Design the lid for a cable box that rides on a stage's carriage; it also shelters the cable band where it leaves the box. Positions: x from the carriage's middle, y from the guide's middle, z from the granite.

The box's rim is at z 56.3, from x −57.5 to 3 and y −96.5 to −57.5. It has M2 threads at x −48.5 and −0.5, y −60.5 and −93.5. The lid must press on the band, which lies in a notch in the rim near x 0, 22 mm wide, centred on y −77.5. The notch is 3.4 mm deep, and the band's cables are 3.6 mm thick and its hose 4 mm. From there the band runs on towards +x just under the lid.

The carriage's table is alongside, with its face at y −57.5 and its ends at x ±57.5. Two M3 screws at x −42 and −11, in 3.2 mm holes of the box, hold the box to it, so the box can tilt a little. Payload plates overhang at z 60 and must never touch the lid. Nothing else limits it above z 40 or inside y −100. It is removed to renew the band. 300 per year.

The lid has 3.7 mm between the rim and the payload plates. I make it 3 mm thick, which leaves 0.7 mm of air above it. The box's screws have 0.1 mm of play each way and stand 31 mm apart, so the lid's far end, 68.5 mm beyond the nearer one, can rise by 0.1 + 0.2 × 68.5 / 31 = 0.54 mm and still stays clear. The M2 screws are countersunk, with heads 1.2 mm deep, so they fit inside the thickness.

It runs the full 115 mm of the table to cover the band, so it overhangs the box by 54.5 mm. A skirt 2.5 mm thick, down to z 44, closes the outer side there and stiffens the overhang. It starts 0.3 mm from the box's end, and the lid keeps the same gap to the table.

Plate and skirt are milled in one piece from 6061-T6 and anodised. The underside is flat, so it clamps the band against the rim's notch. The outer corners have radii of 6 and 1.5 mm, and the exposed top edges a 0.5 mm chamfer.

The model, in CadQuery:

```python
"""Hood."""

import cadquery as cq

WIDTH, HEIGHT = 155, 60
CLEAR = {2: 2.4, 2.5: 2.9, 3: 3.4, 4: 4.5, 5: 5.5}
SUNK_HEAD = 2.24  # ISO 10642 head, in diameters


def grid(us, vs):
    return [(u, v) for u in us for v in vs]


EDGE = 0.5  # chamfer on edges that show
SEAM = 0.3  # gap between covers
BASE_W = 115
SIDE = BASE_W / 2
CABLE_SIDE = SIDE - WIDTH
GUIDE_TOP = 44
TABLE = 115
HALF = TABLE / 2
HOOD_Y, HOOD_T, HOOD_R, HOOD_REAR_R, SKIRT_T = CABLE_SIDE + 1, 3, 6, 1.5, 2.5
HOOD_TOP = HEIGHT - 0.7  # under the payload face by more than the box can tilt on its screws
BOX_END = 3
BOX_TOP = HOOD_TOP - HOOD_T
HOOD_SCREWS = grid((-48.5, -0.5), (-HALF - 3, HOOD_Y + 3))

skirt = (
    cq.Workplane("XY", origin=(BOX_END + SEAM, HOOD_Y, GUIDE_TOP))
    .box(HALF - BOX_END - SEAM, SKIRT_T, BOX_TOP - GUIDE_TOP, centered=False)
    .edges("|Z and >X and <Y")
    .fillet(HOOD_REAR_R)
)

top = (
    cq.Workplane("XY", origin=(-HALF, HOOD_Y, BOX_TOP))
    .box(TABLE, -HALF - SEAM - HOOD_Y, HOOD_T, centered=False)
    .edges("|Z and <X and <Y")
    .fillet(HOOD_R)
    .edges("|Z and >X and <Y")
    .fillet(HOOD_REAR_R)
)

hood = skirt.union(top).faces(">Z").edges("not >Y").chamfer(EDGE)

result = (
    hood.faces(">Z")
    .workplane(origin=(0, 0, HOOD_TOP))
    .pushPoints(HOOD_SCREWS)
    .cskHole(CLEAR[2], SUNK_HEAD * 2, 90)
)
```
